On a sewer crawler, a gear motor in a dry housing turns a lead screw that lies in water and silt, and this piece takes the torque (1.5 N m, 2 N m at peak) out through the seal. From the motor's face, its 8 mm shaft is 20 mm long and has a flat 7 mm across; a 20 x 35 x 7 lip seal sits from 19 to 26 mm, and the screw's bearing block begins at 34.5 mm. The screw may stand slightly off the motor's axis, and it drives through a loose slider 12.95 mm wide and 5 mm thick that must float along its length; 150 are needed a year.

One piece serves as shaft hub, seal track and driving half of an Oldham coupling. It is turned from 420 stainless, and the 20 mm track is hardened and ground so that grit under the lips does not score it.

The bore for the motor's shaft is blind and ends 7 mm before the slot, so no water can pass through the middle. An M4 set screw bears on the shaft's flat, on the dry side of the seal.

At the wet end two jaws leave a slot 13 mm wide and 6 mm deep. The slider has 0.05 mm of play across and 0.5 mm on each side along the axis, so neither offset nor the screw's thrust reaches the gearbox. The jaws end 1 mm short of the bearing block.

The model, in build123d:

```python
"""Coupling. The motor's half of an Oldham coupling. Its bore is blind, to keep the water out; the seal's track is hardened and ground.
z = 0 is its dry end, 5 mm in front of the motor's face; z runs toward the screw."""

import math
from build123d import *

LEAD = 0.5  # lead-in chamfer
LIFT_MOTOR = dict(d=36, gear=39.5, can=57, encoder=14, shaft=8, flat=7, cut=15, out=20, boss=22, boss_h=2.5, pcd=28, m=3, deep=7)
FRONT_PIVOT = (-50, 178)
LIFT_UP = 88
LIFT_DOWN = 15
CRANK = (47, 16)
ROD_L = 50
SCREW_Z = 187
SCREW_FLOAT = 1
CARRIAGE_L = 22
STOP_SLEEVE, STOP_COLLAR = (12, 10), (12, 4)  # diameter and length of two stops for the carriage that the screw moves; the second one's length sets how far behind it the bearing block stands
BLOCK_L = (10, 14)
HOUSING_FRONT = -76
CUP_DEEP = 16
CUP_SEAL = (20, 35, 7)
CUP_KEY_AT = 9
COUPLING_AT, COUPLING_JAWS, COUPLING_AIR = 5, (19, 13), 0.5  # jaws outside and between; air on each side of the slider
SLIDER = (15, 5)
LIFT_MOTOR_FACE = HOUSING_FRONT - CUP_DEEP


def face_at(origin, out, x=None):
    """A work plane whose normal points out of the material."""
    return Plane(origin, x_dir=x or ((0, 1, 0) if out[0] else (1, 0, 0)), z_dir=out)


X = (1, 0, 0)
NZ = (0, 0, -1)


def half_section(outline):
    """The face to revolve about z. Corners are (diameter, z) or (diameter, z, chamfer)."""
    corners, points = [Vector(c[0] / 2, 0, c[1]) for c in outline], []
    for k, corner in enumerate(corners):
        cut = outline[k][2] if len(outline[k]) > 2 else 0
        points += [corner + (corners[(k + n) % len(corners)] - corner).normalized() * cut for n in (-1, 1)] if cut else [corner]
    return Face(Wire.make_polygon(points))


def holes(plane, points, steps, lead=0.0, point=False):
    """Stepped holes, (diameter, depth) from the mouth inward, with a chamfered mouth and a drill's point if asked for."""
    outline, top = [(0, 0), *([(steps[0][0] + 2 * lead, 0)] if lead else [])], lead
    for d, depth in steps:
        outline += [(d, -top), (d, -depth)]
        top = depth
    outline.append((0, -top - point * steps[-1][0] / 2 * math.tan(math.radians(20))))
    cutter = Solid.revolve(half_section(outline), 360, Axis.Z)
    add([cutter.moved(plane.location * Pos(*p)) for p in points], mode=Mode.SUBTRACT)


def on_link(point, angle=LIFT_UP, pivot=FRONT_PIVOT):
    """Where a point of a link (along it, behind it) lies in y and z."""
    c, s = math.cos(math.radians(angle)), math.sin(math.radians(angle))
    return pivot[0] + point[0] * c - point[1] * s, pivot[1] + point[0] * s + point[1] * c


def carriage_y(angle):
    y, z = on_link(CRANK, angle)
    return y + math.sqrt(ROD_L ** 2 - (z - SCREW_Z) ** 2)


BLOCK_FACES = (round(carriage_y(LIFT_UP) - CARRIAGE_L / 2, 1) - STOP_COLLAR[1], round(carriage_y(LIFT_DOWN) + CARRIAGE_L / 2, 1) + STOP_SLEEVE[1])
COUPLING_END = BLOCK_FACES[0] - BLOCK_L[0] - SCREW_FLOAT
COUPLING_L, JAW_L, COUPLING_SET_SCREW = COUPLING_END - LIFT_MOTOR_FACE - COUPLING_AT, SLIDER[1] + 2 * COUPLING_AIR, CUP_KEY_AT - COUPLING_AT

d, bore, (jaws, gap), floor = CUP_SEAL[0], LIFT_MOTOR["shaft"], COUPLING_JAWS, COUPLING_L - JAW_L
with BuildPart() as coupling:
    revolve(half_section([(0, 0), (d, 0, LEAD), (d, floor - 1), (jaws, floor), (jaws, COUPLING_L, LEAD), (0, COUPLING_L)]), Axis.Z)
    holes(face_at((0, 0, 0), NZ), [(0, 0)], [(bore, LIFT_MOTOR["out"] - COUPLING_AT + 0.5)], LEAD)
    holes(face_at((d / 2, 0, COUPLING_SET_SCREW), X), [(0, 0)], [(4, d / 2)])
    with Locations((0, 0, floor + JAW_L / 2)):
        Box(gap, d, JAW_L, mode=Mode.SUBTRACT)

result = coupling.part
```
